Each drive in a belt-worn actuator has a small ball screw. Bearings at its driven end take all the thrust, and this part guides the other end.

- Screw journal: 3 mm across, turning at up to 1,660 rpm in both directions. It reaches 6 mm into the plate.
- Seat: a 5 mm bore, 6.5 mm deep, in an aluminium plate, with a 3.5 mm hole beyond its step.
- The screw's 4 mm shoulder ends 0.5 mm in front of the plate.
- The journal must be free to move lengthwise as the screw warms.
- Light radial load, no lubrication in service, quiet running close to the body.
- Three per unit, 900 a year.

With little load and no thrust, a plain bearing is enough here. A ball bearing would need a larger seat. Acetal runs dry on steel, and at π x 3 mm x 1,660 / 60 = 0.26 m/s it runs slowly.

It is turned from bar as a plain sleeve 6.5 mm long, which fills the seat. The outside is 5.05 mm, a press of 0.05 mm in the 5 mm bore, and a 0.3 mm chamfer leads the inner end in. The bore is 3.1 mm before pressing. The press closes it a little, and the journal still turns and slides freely. No flange is needed: the step holds it at one end, and the screw's shoulder keeps it from creeping out at the other.

CAD program (OpenSCAD, mm):

```openscad
// Bush.

$fn = 96;

JOURNAL_D = 3;
BUSH_D = 5;
BUSH_L = 6.5;
CHAMFER = 0.3;

eps = 0.01;

module bush() {
    d = BUSH_D + 0.05;
    difference() {
        rotate_extrude()
            polygon([
                [0, 0],
                [d / 2, 0],
                [d / 2, BUSH_L - CHAMFER],
                [d / 2 - CHAMFER, BUSH_L],
                [0, BUSH_L]
            ]);
        translate([0, 0, -eps])
            cylinder(d = JOURNAL_D + 0.1, h = BUSH_L + 2 * eps);
    }
}

bush();
```
